You're designing the moving half of a folding drone arm's joint. Datum: joint face on the arm tube's axis when open; x outward along the arm, y toward the pivot, z up; mm.

The arm is a 25 mm carbon tube (bore 22), epoxy-coated to keep the carbon off the metal that clamps it, that starts at x 2, with a 3 mm keying hole on top at x 16 and a 7 mm cable inside. The fixed half has a fork open from z −5 to 7, floor at y 15.5, with a 0.5 shim on its lower lug. A 6 mm screw at (0, 23) is the pivot. The arm must stop by itself at 112°.

An M5 bolt swings in from the −y side to lie along x at y −11, z −22, and clamps with 1,400 N through a 15 mm washer. A sprung 7 mm pin at x 12 points to +y; closing must lift it, then let its tip drop to y −13.3. The rotor lifts 82 N at x 330. Rain and chemicals. 6,000 a year.

The tube brings 82 N × 0.33 m = 27 N m into this piece, and the clamp adds 1,400 N on an ear. A 6061-T6 forging, milled where it mates and painted, keeps those sections slim.

The sleeve is 30 mm across and 50 mm long, so it holds 48 mm of tube in a 25.1 mm bore. A slit with an M3 screw tightens it, and an M3 screw on top keys it.

The eye fills z −4.5 to 6.7: it sits on the shim and clears the upper lug by 0.3 mm. A small heel beside it meets the fork's floor at 112° and is the folded stop, so no extra part is needed.

The bolt's ear has a 6 mm slot open to −y and a milled seat for the washer. Friction under the clamping force keeps the bolt in the slot until it is slackened.

A ramp from y −14 to −18.2 pushes the pin back as the arm closes. The pin then drops into a 7.4 mm hole, loose enough that the clamped faces, not the pin, set the arm's position.

The model, in FreeCAD:

```python
"""Outer knuckle."""

import math

import FreeCAD as App
import Part
from FreeCAD import Vector

FORGE_DRAFT = 3
M3_CLEAR = 3.4
TUBE_D = 25
WAY_D = 21
SLEEVE_D = 30
SLEEVE_BORE = 25.1
OUTER_L = 50
KNUCKLE_LIP = 2
PIVOT_Y = 23
PIVOT_D = 6
LUG_R = 7
FOLD_ANGLE = 112
FORK = (-18, -5, 7, 12)
FORK_FLOOR = 15.5
EYE_FLOOR = 15.2
FORK_PLAY = 0.3
FORK_CUTTER = 40
SHIM_T = 0.5
PIVOT_FIT = 0.03
EYE = (FORK[1] + SHIM_T, FORK[2] - FORK_PLAY)
HEEL_R, HEEL_AT = 2.5, 8.5  # the heel meets the fork's floor when the arm is folded
CLAMP_Y, CLAMP_IN, CLAMP_D, CLAMP_H, SLIT_W = 19.5, 6, 8, 11, 1
DRAW_Y, DRAW_Z, DRAW_D = -11, -22, 5
DRAW_EAR_W = 14.4
DRAW_EARS = (22, 12)
DRAW_SPOT_D = 17
DRAW_SLOT = 6
DRAW_FOOT = DRAW_Z - DRAW_EAR_W / 2
LOCK_X = 12
LOCK_HOLE = 7.4
LOCK_PAD_Y = -18.2
TONGUE_Y = -18.8
LOCK_RAMP, LOCK_RAMP_Z = ((0, -14), (6, LOCK_PAD_Y)), -4.5
STOCK = 1
END_STOCK = 2.5
KEY_D = 3
LIMIT_X = 16
LIMIT_PAD_D, LIMIT_TOP = 7.6, 16
X, Y, Z = Vector(1, 0, 0), Vector(0, 1, 0), Vector(0, 0, 1)


def polar(r, angle):
    """The point r out along a bearing."""
    a = math.radians(angle)
    return Vector(r * math.cos(a), r * math.sin(a), 0)


def slope(angle):
    return math.tan(math.radians(angle))


def polygon(points):
    """A flat face with those corners."""
    points = [Vector(*p) for p in points]
    return Part.Face(Part.makePolygon(points + points[:1]))


def drafted(outline, low, high):
    """A forged block on that plan, drafted both ways from the parting at z = 0."""
    lower, upper = [
        Part.makeLoft([outline(0, 0), outline(abs(z) * slope(FORGE_DRAFT), z)], True, True)
        for z in (low, high)
    ]
    return lower.fuse(upper)


def clamp_outline(inset, z):
    x, r = OUTER_L - CLAMP_IN, CLAMP_D / 2 - inset
    foot = CLAMP_Y - 8 + inset
    right, left = Vector(x + r, CLAMP_Y, z), Vector(x - r, CLAMP_Y, z)
    arc = Part.Arc(right, Vector(x, CLAMP_Y + r, z), left).toShape()
    sides = Part.makePolygon([left, Vector(x - r, foot, z), Vector(x + r, foot, z), right])
    return Part.Wire([arc] + sides.Edges)


def knuckle_sleeve():
    """Sleeve, clamp ear and the limit screw's pad as forged."""
    over = END_STOCK - 0.5
    sleeve = Part.makeCylinder(SLEEVE_D / 2, OUTER_L + 2 * over, Vector(-over, 0, 0), X)
    ear = drafted(clamp_outline, -CLAMP_H / 2, CLAMP_H / 2)
    pad = Part.makeCone(LIMIT_PAD_D / 2, LIMIT_PAD_D / 2 - LIMIT_TOP * slope(FORGE_DRAFT), LIMIT_TOP,
                        Vector(LIMIT_X, 0, 0))
    return sleeve.multiFuse([ear, pad])


def draw_ear(start, end):
    """The ear under a sleeve that takes the eye bolt, as forged."""
    inset = -DRAW_FOOT * slope(FORGE_DRAFT)
    low, high = DRAW_Y - DRAW_EAR_W / 2, DRAW_Y + DRAW_EAR_W / 2
    ear = polygon([(start, low, 0), (start, high, 0), (start, high - inset, DRAW_FOOT),
                   (start, low + inset, DRAW_FOOT)]).extrude(X * (end - start))
    foot = [e for e in ear.Edges
            if abs(e.CenterOfMass.z - DRAW_FOOT) < 0.01 and e.BoundBox.XLength > end - start - 0.01]
    ear = ear.makeFillet(3, foot)
    ends = polygon([(start, -40, 1), (start, -40, DRAW_FOOT - 1),
                    (end - inset - slope(FORGE_DRAFT), -40, DRAW_FOOT - 1),
                    (end + slope(FORGE_DRAFT), -40, 1)]).extrude(Y * 60)
    return ear.common(ends)


def knuckle_cuts():
    """What is machined: the tube's seat, the cable way, the joint face, a slit along half the sleeve, and the holes of two screws."""
    length = OUTER_L
    seat = polygon([(x, r, 0) for x, r in (
        (0, 0), (length + 3, 0), (length + 3, 17), (length, 17), (length, SLEEVE_BORE / 2 + 0.5),
        (length - 0.5, SLEEVE_BORE / 2), (KNUCKLE_LIP, SLEEVE_BORE / 2), (KNUCKLE_LIP, WAY_D / 2),
        (0, WAY_D / 2))]).revolve(Vector(0, 0, 0), X, 360)
    joint = Part.makeBox(3, FORK_FLOOR - TONGUE_Y, 2 * SLEEVE_D, Vector(-3, TONGUE_Y, -SLEEVE_D))

    x, y, z = length / 2, TUBE_D / 2 - 1, -SLIT_W / 2
    near, far = Vector(x, y, z), Vector(x, y + FORK_CUTTER, z)
    arc = Part.Arc(far, Vector(x - FORK_CUTTER / 2, y + FORK_CUTTER / 2, z), near).toShape()
    sides = Part.makePolygon([near, Vector(x + length, y, z), Vector(x + length, y + FORK_CUTTER, z), far])
    slit = Part.Face(Part.Wire([arc] + sides.Edges)).extrude(Z * SLIT_W)

    clamp = Vector(length - CLAMP_IN, CLAMP_Y, 0)
    return [
        seat,
        joint,
        slit,
        Part.makeCylinder(M3_CLEAR / 2, CLAMP_H, clamp),
        Part.makeCylinder(1.5, CLAMP_H, clamp, -Z),
        Part.makeCylinder(KEY_D / 2, SLEEVE_D, Vector(LIMIT_X, 0, 0)),
    ]


def wing_outline(inset, z):
    """The eye, its heel and the web down to the sleeve."""
    heel = 180 + math.degrees(math.asin((PIVOT_Y - FORK_FLOOR - HEEL_R) / HEEL_AT)) - FOLD_ANGLE
    spread = 90 - math.degrees(math.asin((LUG_R - HEEL_R) / HEEL_AT))
    pivot = Vector(0, PIVOT_Y, z)
    knob = pivot + polar(HEEL_AT, heel)
    on_eye = lambda angle: pivot + polar(LUG_R - inset, angle)
    on_heel = lambda angle: knob + polar(HEEL_R - inset, angle)
    tip = knob + polar(HEEL_R, heel - spread)
    lean = math.atan2(19 - tip.x, tip.y - 14)
    web = Part.makePolygon([
        on_eye(270),
        Vector(1 + inset, PIVOT_Y - LUG_R + inset, z),
        Vector(1 + inset, 8 + inset, z),
        Vector(19 - inset, 8 + inset, z),
        Vector(19 - inset, 14 - inset * math.tan(lean / 2), z),
        on_heel(heel - spread),
    ])
    return Part.Wire(web.Edges + [
        Part.Arc(on_heel(heel - spread), on_heel(heel), on_heel(heel + spread)).toShape(),
        Part.LineSegment(on_heel(heel + spread), on_eye(heel + spread)).toShape(),
        Part.Arc(on_eye(heel + spread), on_eye(210), on_eye(270)).toShape(),
    ])


def eye_wing():
    top = EYE[1] + STOCK
    wing = drafted(wing_outline, EYE[0] - STOCK, top)
    # above the parting, the inner corner under the eye is rounded more and more
    x, y, r = 1, PIVOT_Y - LUG_R, 2
    corner = Vector(x, y, 0)
    rounded = polygon([(x, y, 0), (x + r, y, 0), (x + r, y, top),
                       (x + top * slope(FORGE_DRAFT), y, top)]).revolve(corner, Z, 90)
    return wing.cut(Part.makeCylinder(r, top, corner, Z, 90)).fuse(rounded)


def pad_bank(start, angle, length, depth):
    """A bar with one long side drafted both ways, that side running from start along a bearing."""
    inset = 7 * slope(FORGE_DRAFT)
    bar = polygon([(0, 0, 0), (0, inset, 7), (0, depth, 7), (0, depth, -7), (0, inset, -7)]).extrude(X * length)
    return bar.transformed(App.Placement(start, App.Rotation(Z, angle)).toMatrix())


def lock_pad():
    side = pad_bank(Vector(-END_STOCK, LOCK_PAD_Y, 0), 0, 26 + END_STOCK, -10 - LOCK_PAD_Y)
    run = Vector(26 - 19, -10 - LOCK_PAD_Y, 0)
    end = pad_bank(Vector(19, LOCK_PAD_Y, 0) - run * 3, math.degrees(math.atan2(run.y, run.x)), 60, 30)
    return side.common(end)


def outer_forging():
    return knuckle_sleeve().multiFuse([
        eye_wing(),
        lock_pad(),
        draw_ear(-END_STOCK, DRAW_EARS[1] + END_STOCK),
    ]).removeSplitter()


def draw_slot(x, depth, width, end):
    """A slot along x, open toward -y, with its round end that far past the bolt."""
    y, tail, r = DRAW_Y + end - width / 2, DRAW_Y - 2 * DRAW_EAR_W, width / 2
    low, high = Vector(x, y, DRAW_Z - r), Vector(x, y, DRAW_Z + r)
    arc = Part.Arc(low, Vector(x, y + r, DRAW_Z), high).toShape()
    sides = Part.makePolygon([high, Vector(x, tail, DRAW_Z + r), Vector(x, tail, DRAW_Z - r), low])
    return Part.Face(Part.Wire([arc] + sides.Edges)).extrude(X * depth)


def make_outer_knuckle():
    """On the arm tube: an eye that turns in the fork, an ear that the eye bolt swings into, and the hole that the lock pin drops into."""
    cuts = knuckle_cuts()
    for z in (EYE[1], EYE[0] - 4):
        cuts.append(Part.makeBox(OUTER_L, 3 * LUG_R, 4, Vector(-OUTER_L / 2, EYE_FLOOR, z)))
    cuts.append(Part.makeCylinder((PIVOT_D + PIVOT_FIT) / 2, 30, Vector(0, PIVOT_Y, -15)))
    # this ramp lifts the lock pin as the arm closes
    (x0, y0), (x1, y1) = LOCK_RAMP
    cuts.append(polygon([(x0, y0, LOCK_RAMP_Z), (x0, y1 - 2, LOCK_RAMP_Z), (x1, y1 - 2, LOCK_RAMP_Z),
                         (x1, y1, LOCK_RAMP_Z)]).extrude(Z * SLEEVE_D))
    cuts.append(Part.makeCylinder(LOCK_HOLE / 2, 20, Vector(LOCK_X, 0, 0), -Y))
    # the bolt's slot, and the washer's seat
    cuts.append(draw_slot(0, DRAW_EARS[1], DRAW_SLOT, DRAW_D / 2))
    cuts.append(draw_slot(DRAW_EARS[1], END_STOCK, DRAW_SPOT_D, DRAW_SPOT_D / 2))

    knuckle = outer_forging()
    for cutter in cuts:
        knuckle = knuckle.cut(cutter)
    return knuckle.removeSplitter()


result = make_outer_knuckle()
Part.show(result)
```
